- Keeps the inner rings of two ball bearings apart on the hollow shaft of a camera head's drive.
- Shaft: 35 mm in diameter. Inner rings: about 38.8 mm outside; the seals beyond them must not be touched.
- An outer spacer, 43 mm bore and 21 mm long, parts the outer rings at the same time.
- A nut on the shaft squeezes rings and spacer together; allow 10 kN.
- It turns with the shaft, dry, behind the bearings' seals.
- Two drives per head, 120 pieces a year.

The length has to match the outer spacer, or tightening the nut would load the balls: so 21 mm. The rest follows from keeping to the inner rings. An outside of 38.4 mm stays within their 38.8 mm and runs 2.3 mm clear of the outer spacer. A 35.1 mm bore slides over the shaft.

That leaves a wall of 1.65 mm. After 0.2 mm chamfers the end faces have about 144 mm², so 10 kN presses with 69 MPa. Aluminium 6061-T6 takes this easily, and steel would only add weight to a hanging head. I turn it from tube, since little has to come off and the two faces can be kept square. The chamfers keep burrs from holding the rings off.

The part in build123d (millimetres):

```python
"""Inner spacer."""

from build123d import *

HEAD_BEARING = (35, 47, 7)
CASE_H = 38
CASE_FLOOR = 3
HEAD_SPACER = CASE_H - CASE_FLOOR - 2 * HEAD_BEARING[2]
UP = (Align.CENTER, Align.CENTER, Align.MIN)
bore = HEAD_BEARING[0] + 0.1
outside = 38.4
length = HEAD_SPACER
edge = 0.2

with BuildPart() as part:
    Cylinder(outside / 2, length, align=UP)
    Cylinder(bore / 2, length, align=UP, mode=Mode.SUBTRACT)
    if edge:
        chamfer(part.edges().filter_by(GeomType.CIRCLE), edge)

result = part.part
```
